This arm carries one motor of a folding toy drone. Datum: hinge axis at floor level; angles anticlockwise from outward, seen from above.
1. Turns on 5.56 mm journals at z 12.1 to 14.8 and 17.3 to 19.6, between faces at z 12.1 and 19.6.
2. Swings from −93.5° to 36.5°. The body's stop face lies at 116°, from radius 3.95 out. Folded, the arm's flank rests on a rib of the body, 6.3 to 7.4 mm out.
3. A sprung nose at −57.5°, radius 3.85, can lift 0.55 mm; it must hold the arm at both ends.
4. Under the arm, 4.5 to 9 mm out, fixed parts reach z 15.2.
5. Motor 7 × 16 mm, upright, 18.2 mm out, top face z 29, needs cooling air. Thrust 0.21 N upward; 15 N sideways by hand.
6. Two 0.6 mm leads run from the motor's underside to between the journals, unseen from above.
7. A foot closes the motor's housing at z 10.5: spigot 7.38 mm; outboard strap of inner radius 4.73, its window 2.4 wide with head at z 20.15.
8. 300,000 a year.

The 15 N sideways load sizes the hinge end. It puts 15 × 18.2 / 4.4 = 62 N on the heel beside the eye. The heel is as high as the eye and bears on about 6.6 mm², so it sees 9 MPa, which ABS takes.

The arm is an ABS injection moulding. Its channel is open below, so the leads are laid in from underneath and the roof hides them. A rib grips them on the way, and two gates lead them through the eye.

Two cams stand 0.55 mm proud of the eye. Their 46° holding flanks let a finger push release them.

The motor enters from below into a 6.95 mm seat, 2.8 mm long, and thrust presses it against a 1 mm lip. Three crush ribs grip the can if the seat comes out large. Two 3.6 × 11 mm windows admit cooling air and need the mould's only slides. A wedge-shaped catch outboard takes the foot's strap.

The model, in FreeCAD:

```python
"""Front right arm, drawn along +x from its hinge, with the floor at z = 0. Turned by -93.5 degrees it is folded, by 36.5 open."""

import math
import FreeCAD as App
import Part
from FreeCAD import Vector

WALL = 1.0
DRAFT = 0.6             # degrees, on bosses, ribs and bores
PLAY = 0.1              # a side, between mouldings
DECK_Z = 15.2           # seam between belly and frame
LUG_Z = 19.6            # underside of the lugs, widest line of the frame
JAW_Z = (11.0, 12.1)    # underside and top of the body's jaw under the eye
JOURNAL_R = 2.78        # the eye turns on the lug's collar and on the post's foot; the leads pass between the two
JOURNAL_PLAY = 0.06
EYE_R = 3.85            # a closed ring under the lug
EYE_BOTTOM = JAW_Z[1] + PLAY
HEEL_R = 4.9
HEEL_SPAN = (24, 40)    # degrees that the heel covers beside the jaw, and beside the arm
STOP_ANGLE = 116        # of the stop's face about the hinge, from outward
FINGER_ANGLE = -57.5    # the detent finger lies under the lug's long edge, and its nose at this angle
DETENT = 0.55           # by which the eye's two cams lift the nose, with 7 N and a strain of 1.2%; 1.9 N on the pod fold the arm, 2.1 N open it
DETENT_R = 0.3          # tips of nose and cams
CAM_RAMP = 55
OPEN_CAM = (46, 8.3)
FOLDED_CAM = (46, 8.3)
ARM_HALF = 3.02
ARM_WALL = 1.1
ARM_BOTTOM = DECK_Z + 2 * PLAY
ARM_TOP = LUG_Z - PLAY
ARM_SLOT = (4.7, 1.9, 1.4, 0.5)         # small blind slot in the arm's top: place along and across, length and width
GUSSET_X = 9.2
LEAD_GRIP = (8.6, 1.1)  # place along the arm, and width, of the slot that grips the leads
LEAD_GATE_Z = 17.0      # top of the eye's two gates
LEAD_EXIT = (-126, 2.7) # angle from the arm, and width, of the gate that faces the body
FRONT_ARM = 18.2
FRONT = (FRONT_ARM, -93.5, 130)
MOTOR_D = 7.0           # 716 coreless motor
MOTOR_L = 16.0
MOTOR_Z = 29.0          # top face of the can
SEAT_D = 6.95
SEAT_L = 2.8
CRUSH = 0.045           # of the three ribs below the seat
POD_TOP = MOTOR_Z + WALL
POD_BOTTOM = 10.5
POD_R = (4.7, 4.46)     # at the bottom, at the top
POD_BORE_R = 3.7        # at its mouth
POD_EYE_D = 5.0
POD_WINDOW = (3.6, 14.5, 25.5)  # width, sill and head of the two cooling windows
POD_RIB = (4.8, 4.9)    # reach and width of the rib on the arm's side
CATCH = (5.4, 2.0, 9.5)          # reach, width and height of the pod's catch
CATCH_RAMP = 9.0                # its lead-in, a long wedge
WIRE_GATE = 2.4

ORIGIN = Vector(0, 0, 0)
X_AXIS = Vector(1, 0, 0)
Z_AXIS = Vector(0, 0, 1)


def polygon(points):
    """A closed wire of straight lines."""
    return Part.makePolygon(points + points[:1])


def outline(corners, z, inset=0.0):
    """A closed wire of lines and arcs at level z through rounded corners (sharp, if the radius is 0), moved in by inset."""
    points, arcs = [Vector(c[0], c[1], z) for c in corners], []
    for k, p in enumerate(points):
        a, b = (p - points[k - 1]).normalize(), (points[(k + 1) % len(points)] - p).normalize()
        turn = math.atan2(a.cross(b).z, a.dot(b))
        inward = Vector(-(a + b).y, (a + b).x, 0).normalize()
        p = p + inward * (inset / math.cos(turn / 2))
        r = corners[k][2] and max(corners[k][2] - math.copysign(1, turn) * inset, 0.25)
        reach, sag = r * abs(math.tan(turn / 2)), math.copysign(r / math.cos(turn / 2) - r, turn)
        arcs.append((p - a * reach, p + inward * sag, p + b * reach))
    edges = []
    for arc, after in zip(arcs, arcs[1:] + arcs[:1]):
        if not arc[0].isEqual(arc[2], 1e-6):
            edges.append(Part.Arc(*arc).toShape())
        edges.append(Part.LineSegment(arc[2], after[0]).toShape())
    return Part.Wire(edges)


def lofted(*wires):
    return Part.makeLoft(list(wires), True, True)


def stacked(corners, *levels):
    """A drafted body on one outline; each level is (z, inset)."""
    return lofted(*[outline(corners, z, inset) for z, inset in levels])


def pin(x, y, z0, z1, d, draft=DRAFT):
    """A round boss or core pin, d across at z0, that narrows toward z1."""
    h = abs(z1 - z0)
    return Part.makeCone(d / 2, d / 2 - h * math.tan(math.radians(draft)), h, Vector(x, y, z0), Vector(0, 0, z1 - z0))


def rib(x0, x1, y0, y1, z0, z1, draft=DRAFT):
    """A rib or window of that size at z0, which narrows toward z1."""
    e = abs(z1 - z0) * math.tan(math.radians(draft))
    (x0, x1), (y0, y1) = sorted((x0, x1)), sorted((y0, y1))

    def ring(z, i):
        return polygon([Vector(x0 + i, y0 + i, z), Vector(x1 - i, y0 + i, z), Vector(x1 - i, y1 - i, z), Vector(x0 + i, y1 - i, z)])

    return lofted(ring(z0, 0), ring(z1, e))


def polar(r, angle, z=0.0):
    return Vector(r * math.cos(math.radians(angle)), r * math.sin(math.radians(angle)), z)


def sector(r0, r1, a0, a1, z0, z1):
    section = Part.Face(polygon([polar(r0, a0, z0), polar(r1, a0, z0), polar(r1, a0, z1), polar(r0, a0, z1)]))
    return section.revolve(ORIGIN, Z_AXIS, a1 - a0)


def xy(r, angle):
    return tuple(polar(r, angle))[:2]


def arm_underside(length):
    """Side view of the arm's lower edge, from behind the eye to beyond the pod."""
    return [(-6, ARM_BOTTOM), (GUSSET_X, ARM_BOTTOM), (length - POD_R[0] - 0.2, POD_BOTTOM), (length + 8, POD_BOTTOM)]


def pod_window(length, side):
    """Opens the pod's side to the propeller's wash; a slide forms it."""
    width, sill, head = POD_WINDOW
    corners = [(-width / 2, sill, 1.2), (width / 2, sill, 1.2), (width / 2, head, 1.2), (-width / 2, head, 1.2)]
    window = stacked(corners, (2, 0.05), (16, -0.2))
    window.rotate(ORIGIN, X_AXIS, 90)
    window.rotate(ORIGIN, Z_AXIS, 90 + 90 * side)
    window.translate(Vector(length, 0, 0))
    return window


def pod_bore():
    """The motor's seat: a lead-in, a drafted bore, a straight press seat and the lip."""
    return turned((0, POD_BOTTOM), (POD_BORE_R + 0.2, POD_BOTTOM), (POD_BORE_R, POD_BOTTOM + 0.3), (MOTOR_D / 2 + 0.03, MOTOR_Z - SEAT_L - 0.3),
                  (SEAT_D / 2, MOTOR_Z - SEAT_L), (SEAT_D / 2, MOTOR_Z), (POD_EYE_D / 2, MOTOR_Z), (POD_EYE_D / 2, POD_TOP), (0, POD_TOP))


def lead_gates():
    """The leads come into the eye from the arm's channel, and go out toward the body."""
    angle, width = LEAD_EXIT
    way_in = rib(1.8, EYE_R + 0.5, ARM_WALL - ARM_HALF, -0.4, EYE_BOTTOM, LEAD_GATE_Z, 1)
    way_out = rib(2, EYE_R + 0.5, -width / 2, width / 2, EYE_BOTTOM, LEAD_GATE_Z, 1)
    way_out.rotate(ORIGIN, Z_AXIS, angle)
    return [way_in, way_out]


def cam(nose, sizes, way, top):
    """A tooth on the eye's skirt, just past the angle at which the nose stands. way 1: its steep flank faces anticlockwise. Its lower end has a lead-in."""
    hold, lead = sizes
    ahead, behind = (hold, CAM_RAMP)[::way]
    apex = Vector(EYE_R + DETENT - DETENT_R, 0, 0) + polar(DETENT_R / math.sin(math.radians((ahead + behind) / 2)), (behind - ahead) / 2)
    corners = [(apex.x, apex.y, DETENT_R), *[(JOURNAL_R, apex.y + (apex.x - JOURNAL_R) * math.tan(math.radians(a)), 0) for a in (ahead, -behind)]]
    tooth = stacked(corners, (EYE_BOTTOM, 0.3), (EYE_BOTTOM + 0.4, 0.01), (top, -0.04))
    tooth.rotate(ORIGIN, Z_AXIS, nose - way * lead)
    return tooth


def turned(*profile):
    """A body turned about the z axis from a profile of (radius, z)."""
    return Part.Face(polygon([Vector(r, 0, z) for r, z in profile])).revolve(ORIGIN, Z_AXIS, 360)


def plate(profile, half):
    """A side view of (x, z), extruded by half to each side."""
    return Part.Face(polygon([Vector(x, -half, z) for x, z in profile])).extrude(Vector(0, 2 * half, 0))


length, folded, swing = FRONT               # folded: about the hinge, from outward, away from the waist
at_pod = Vector(length, 0, 0)
grow = (ARM_TOP - POD_BOTTOM) * math.tan(math.radians(DRAFT))
inner, heel = ARM_HALF - ARM_WALL, STOP_ANGLE - folded - swing
skirt = pin(0, 0, ARM_TOP - WALL, EYE_BOTTOM, 2 * EYE_R - 0.1, 0.5)
link = rib(0, length, -ARM_HALF - grow, ARM_HALF + grow, POD_BOTTOM, ARM_TOP)

# eye and heel
link = link.fuse(pin(0, 0, ARM_BOTTOM, ARM_TOP, 2 * EYE_R, 0.5))
corners = [(*xy(EYE_R - 0.5, heel), 0), (*xy(EYE_R - 0.5, heel - HEEL_SPAN[1] + 10), 0), (HEEL_R, ARM_HALF - 0.5, 0), (*xy(HEEL_R + 0.1, heel - HEEL_SPAN[0]), 4), (*xy(HEEL_R, heel), 0)]
link = link.fuse(stacked(corners, (ARM_BOTTOM, 0), (ARM_TOP, 0.04)))

# wire channel, open below, with a rib that grips the leads
channel = rib(2, length, -inner - grow + 0.02, inner + grow - 0.02, POD_BOTTOM, ARM_TOP - ARM_WALL)
link = link.cut(channel.cut(pin(length, 0, POD_BOTTOM, ARM_TOP, 2 * POD_R[0] + 0.04, -DRAFT)))
x, slot = LEAD_GRIP
link = link.fuse(rib(x - 0.55, x + 0.55, slot - inner - 0.03, inner + 0.5, ARM_TOP - WALL, ARM_BOTTOM + 0.3))
link = link.cut(plate(arm_underside(length) + [(length + 8, 0), (-6, 0)], 6))

# the eye's skirt, with the heel's lower part and the two detent cams
link = link.fuse([skirt, sector(EYE_R - 0.5, HEEL_R - 0.1, heel - HEEL_SPAN[0], heel, EYE_BOTTOM, ARM_BOTTOM)])
nose = FINGER_ANGLE - folded
link = link.fuse([cam(nose, FOLDED_CAM, 1, ARM_TOP - WALL / 2), cam(nose - swing, OPEN_CAM, -1, ARM_BOTTOM)])

# motor pod with its rib and the foot's catch
pod = turned((0, POD_BOTTOM), (POD_R[0], POD_BOTTOM), (POD_R[1], POD_TOP - 0.4), (POD_R[1] - 0.35, POD_TOP), (0, POD_TOP))
pod.translate(at_pod)
link = link.fuse(pod)
pod_rib = pin(length, 0, ARM_TOP - 0.3, POD_TOP, 2 * POD_RIB[0] + 0.2)
link = link.fuse(pod_rib.common(rib(length - 6, length - 2, -POD_RIB[1] / 2 - 0.1, POD_RIB[1] / 2 + 0.1, ARM_TOP - 0.3, POD_TOP)))
link = link.fuse(rib(length + 4, length + CATCH[0], -CATCH[1] / 2, CATCH[1] / 2, POD_BOTTOM, POD_BOTTOM + CATCH[2], 0.5))
link = link.cut(plate([(length + POD_R[0] + 0.03, POD_BOTTOM), (length + CATCH[0] + 1, POD_BOTTOM),
                       (length + CATCH[0] + 1, POD_BOTTOM + CATCH_RAMP), (length + CATCH[0], POD_BOTTOM + CATCH_RAMP)], CATCH[1]))
seat = pod_bore()
seat.translate(at_pod)
link = link.cut(seat)

# three crush ribs, with lead-ins, grip the can where the seat comes out large
start = MOTOR_Z - MOTOR_L + 0.5
crush = rib(MOTOR_D / 2 - CRUSH, POD_BORE_R + 0.3, -0.35, 0.35, MOTOR_Z - SEAT_L + 0.3, start, 0.1)
crush = crush.cut(pin(0, 0, start, start + 1.5, 2 * POD_BORE_R + 0.1, 15))
for a in (0, 135, 225):
    grip = crush.copy()
    grip.rotate(ORIGIN, Z_AXIS, a)
    grip.translate(at_pod)
    link = link.fuse(grip)
link = link.cut([pod_window(length, side) for side in (1, -1)])
link = link.cut(rib(length - 5.2, length - 2.5, -WIRE_GATE / 2, WIRE_GATE / 2, POD_BOTTOM, MOTOR_Z - MOTOR_L, 2))

# the eye's bore, with its lead-ins, and the gates by which the leads come in and go out
bore = JOURNAL_R + JOURNAL_PLAY
link = link.cut(turned((0, EYE_BOTTOM), (bore + 0.25, EYE_BOTTOM), (bore + 0.03, EYE_BOTTOM + 0.25), (bore - 0.015, LEAD_GATE_Z),
                       (bore + 0.01, ARM_TOP - 0.25), (bore + 0.25, ARM_TOP), (0, ARM_TOP)))
link = link.cut(lead_gates())

x, y, long, wide = ARM_SLOT
r, reach = wide / 2, (long - wide) / 2
slot_wire = Part.Wire([
    Part.LineSegment(Vector(x - reach, y - r, ARM_TOP), Vector(x + reach, y - r, ARM_TOP)).toShape(),
    Part.Arc(Vector(x + reach, y - r, ARM_TOP), Vector(x + reach + r, y, ARM_TOP), Vector(x + reach, y + r, ARM_TOP)).toShape(),
    Part.LineSegment(Vector(x + reach, y + r, ARM_TOP), Vector(x - reach, y + r, ARM_TOP)).toShape(),
    Part.Arc(Vector(x - reach, y + r, ARM_TOP), Vector(x - reach - r, y, ARM_TOP), Vector(x - reach, y - r, ARM_TOP)).toShape(),
])
link = link.cut(Part.Face(slot_wire).extrude(Vector(0, 0, -wide)))

result = link.removeSplitter()
Part.show(result)
```
